This is the rod that joins a brush's rollers to their drive, and that a crew pulls out on the roof to change them. All the pieces on it have hexagon bores, 12.2 mm across flats.

Measured inward from the outer face of the frame's end plate: an end shaft from 0 to 20 mm, with an M5 set screw at 15 mm that has to lock the rod lengthwise; a roller from 20.5 to 385.5 mm; the driving shaft from 386 to 450 mm; then the next roller from 452 mm, whose hexagon plug is 50 mm deep and which floats 2 mm each way. The rod may not stand out of the end plate.

The driving shaft puts in up to 11 N m. It is wet there, and the crew has only hand tools. Yearly need: 400.

Drawn hexagon bar already has the section that carries the torque, so the rod is sawn from 12 mm bar and only its ends are machined. At 11 N m the shear stress is about 11,000 / 325 = 34 MPa, which 6061-T6 takes easily. The rod weighs about 170 g; in stainless steel it would be 500 g. Hard anodising protects the flats where they work in the bores.

At 502 mm it reaches 50 mm into the second roller's plug and ends flush with the end plate. A 3 mm chamfer on the nose finds its way through the row of bores.

The set screw drops into a groove, 10 mm at its root and 6 mm wide, centred 15 mm from the outer end. It locks the rod without raising a burr on the flats, and this end lies outside the main torque path. An M5 thread in the end face takes a screw to pull by.

The part in build123d (millimetres):

```python
"""Short rod. z = 0 is the end plate's inner face and z points outward, so the outer face, from which the brief measures, is at z = 10."""

import math
from build123d import *

PITCH = {3: 0.5, 4: 0.7, 5: 0.8, 6: 1, 8: 1.25}
ARM_T = 10
DRIVE_ARM_Z, IDLE_ARM_Z, END_Z = 686, 577, 1102  # inner faces, from the middle
HEX_AF = 12
PLUG_L = 50
ROLLER_FLOAT = 2
SHOULDER_L = 4
STUB_COLLAR = 10
DRIVE_COLLAR, DRIVE_TAIL = 12, 12
ROD_GROOVE, ROD_NOSE = (10, 6), 3  # root and width, for the set screw; lead-in
CENTRE_ROLLER = (SHOULDER_L + ROLLER_FLOAT - IDLE_ARM_Z, DRIVE_ARM_Z - DRIVE_COLLAR - DRIVE_TAIL - ROLLER_FLOAT)
SHORT_ROD, LONG_ROD = [END_Z + ARM_T + PLUG_L - abs(z) for z in CENTRE_ROLLER[::-1]]
Z = Vector(0, 0, 1)


def polar(r, angle):
    return r * math.cos(math.radians(angle)), r * math.sin(math.radians(angle))


def drilled(at, along, d, depth, **more):
    return {"at": list(at), "along": list(along), "d": d, "depth": depth, **more}


def tapped(at, along, m, depth, through=False):
    pitch = PITCH[m]
    return drilled(at, along, round(m - pitch + 0.04, 1), depth + 3 * pitch, tap=m, tap_depth=depth + 2 * pitch * through)


def cut_holes(holes):
    """Cuts drilled, tapped, reamed and countersunk holes into the part being built."""
    for hole in holes:
        r, deep, wide = hole["d"] / 2, hole["depth"], hole.get("tap", hole.get("ream", hole["d"])) / 2
        full, mouth = hole.get("tap_depth", deep), hole.get("countersink", 0) / 2
        wall = [(mouth, 0), (wide, mouth - wide)] if mouth else [(wide, 0)]
        wall += [(wide, full), (r, full), (r, deep)] if full < deep else [(wide, deep)]
        outline = Wire.make_polygon([(x, 0, z) for x, z in [(0, 0), *wall, (0, deep + r / math.tan(math.radians(59)))]])
        add(Plane(hole["at"], z_dir=hole["along"]) * Solid.revolve(Face(outline), 360, Axis.Z), mode=Mode.SUBTRACT)


def hexagon(flats, z0, z1, mode=Mode.ADD):
    add(Solid.extrude(Face(Wire.make_polygon([(*polar(flats / math.sqrt(3), 60 * k), z0) for k in range(6)])), (0, 0, z1 - z0)), mode=mode)


def half_section(points):
    """Half the section of a round piece, from (diameter, z) points, to be revolved about Z."""
    with BuildSketch(Plane.XZ) as section:
        Polygon(*[(d / 2, z) for d, z in points], align=None)
    return section.sketch


ROD_HOLES = [tapped((0, 0, ARM_T), -Z, 5, 7)]  # for a screw to pull it by


def rod_points(length):
    """What the lathe leaves of the hexagon bar: a chamfer, the set screw's groove, and the nose."""
    d, (root, width), nose = HEX_AF + 2, ROD_GROOVE, ARM_T - length
    near, far = (width - STUB_COLLAR) / 2, -(width + STUB_COLLAR) / 2
    return [(0, nose), (d - 2 * ROD_NOSE, nose), (d, nose + ROD_NOSE), (d, far), (root, far), (root, near), (d, near), (d, ARM_T - 1.5), (d - 3, ARM_T), (0, ARM_T)]


length = SHORT_ROD

with BuildPart() as rod:
    hexagon(HEX_AF, ARM_T - length, ARM_T)
    revolve(half_section(rod_points(length)), Axis.Z, mode=Mode.INTERSECT)
    cut_holes(ROD_HOLES)

result = rod.part
```
